Inside a robot's hollow elbow the cable bundle must be tied to the housing, so that it twists only between its ties when the joint turns. The only place to fix anything is an M4 thread, 6.2 mm deep, in the housing's inner floor; measured from that floor, the tie has to sit at 50 mm, on a bundle whose middle runs 11 mm to one side of the thread, and the end of a hollow bearing journal with a 42 mm bore lies at 65 mm. The pull is that of the cables alone, the tie is up to 5 mm wide, and 1,500 are needed a year.

The tie must be held 50 mm above the only thread. A spool on a long screw does that with one plain turned piece, and it needs no thread of its own.

The post is 9 mm across and 55 mm long. A groove 5.5 mm wide, from 47.5 to 53 mm above the floor, takes the tie, and the 2 mm head above it stops the tie from slipping off. The groove is 6.5 mm across, which leaves 1 mm of wall round the 4.5 mm hole. That is enough, since the screw only presses the post down.

An M4 × 60 screw reaches 5 mm into the thread, and its head ends at 59 mm, 6 mm short of the journal. The hole is 12 diameters long, so it is drilled from both ends. Free-cutting 303 stainless suits this and needs no coating. Tumbling breaks the edges beside the cables.

The part in OpenSCAD (millimetres):

```openscad
// Elbow tie post.

$fn = 96;

eps = 0.01;

CLEAR = 4.5;  // clearance hole for the M4 screw

POST_HEAD = 2;
POST_GROOVE = 5.5;

d = 9;
groove = 6.5;
long = 55;
chamfer = 0.3;

module tie_post() {
    r = d / 2;
    neck = groove / 2;
    under = long - POST_HEAD;

    difference() {
        rotate_extrude()
            polygon([
                [0, 0],
                [r, 0],
                [r, under - POST_GROOVE],
                [neck, under - POST_GROOVE],
                [neck, under],
                [r, under],
                [r, long - chamfer],
                [r - chamfer, long],
                [0, long]
            ]);

        // screw
        translate([0, 0, -eps])
            cylinder(d = CLEAR, h = long + 2 * eps);
    }
}

tie_post();
```
